Current, gas and wire reach a robot welding torch's tip through the core of its bent neck. The neck's two straight axes meet at 25 degrees. Counting from that meeting point, the rear end seats in a plain brass socket 123 mm back, 14.1 mm across and 14 mm deep. The front end seats 66 mm forward in an M14 × 1 socket, and its end face must pass the current. Insulating sleeving with a 14.3 mm bore goes over it, and a steel tube with a 17 mm bore and the same bend fits closely over that. A 4.5 mm wire liner and up to 25 L/min of gas run inside. The duty is 500 A for 60% of the time, with no water. A knock at the nozzle bends the rear end with 20.5 N m, and nothing round it helps there. Plan for 1,500 a year.

With no water, resistance decides the section. A copper tube 14 mm across with a 7 mm bore has 115 mm². The duty is equal to 387 A flowing steadily, and over the tube's 188 mm that makes about 4 W, which gas and surroundings can take away.

The same wall carries the knock: 20.5 N m on a section modulus of 253 mm³ is 81 MPa. Hard copper stands that, so the rear joint should be soldered and not brazed.

The 7 mm bore leaves 1.25 mm all round the liner for gas. The outside stays 14 mm from end to end, which suits the socket, the front thread and the sleeving.

It is cut from thick tube and given one bend of 25 degrees at 80 mm radius. That is nearly six diameters, so the bore stays round and the wire sees a gentle curve. The sleeving and the steel tube go on while all three are straight, and the three are bent as one, because the steel tube would not pass over a finished bend.

CAD program (CadQuery, mm):

```python
"""Conductor. The origin is the centre of its rear end, with Z forward along the rear axis; the neck's two axes meet at Z = 123."""

from math import cos, radians, sin, tan
import cadquery as cq

BEND, BEND_R, BEND_Z, HEAD_L = 25, 80, 83, 123  # the neck's two axes meet BEND_Z ahead of the torch body's front face, and HEAD_L behind the gas nozzle's mouth


def tangent(angle, radius):
    """From a bend's start to where its two straights meet."""
    return radius * tan(radians(abs(angle) / 2))


TIP_S = 6
TIP_SHOULDER = 19
CONDUCTOR_D = 14
GAS_BORE = 7
DIFFUSER_S = TIP_S + TIP_SHOULDER
DIFFUSER_L = 48
NECK_CORE_L = 16
NECK_FLOOR = DIFFUSER_L - NECK_CORE_L


def neck_legs(from_z, to_s):
    """Straight, bend and straight of anything on the neck's centre line."""
    return [BEND_Z - from_z - tangent(BEND, BEND_R), (BEND, BEND_R), HEAD_L - to_s - tangent(BEND, BEND_R)]


PLUG_Z = -26
PLUG_SOCKET = 14
CONDUCTOR_Z, CONDUCTOR_S = PLUG_Z - PLUG_SOCKET, DIFFUSER_S + NECK_FLOOR


def centre_line(legs):
    """A path from the origin along Z: a straight, an (angle, radius) bend toward +X, and a straight."""
    rear, (angle, radius), front = legs
    t = tangent(angle, radius)
    dx, dz = sin(radians(angle)), cos(radians(angle))
    return (
        cq.Workplane("XZ")
        .moveTo(0, 0)
        .lineTo(0, rear)
        .tangentArcPoint((t * dx, rear + t + t * dz), relative=False)
        .lineTo((t + front) * dx, rear + t + (t + front) * dz)
    )


d = CONDUCTOR_D
bore = GAS_BORE
legs = neck_legs(CONDUCTOR_Z, CONDUCTOR_S)

result = cq.Workplane("XY").circle(d / 2).circle(bore / 2).sweep(centre_line(legs))
```
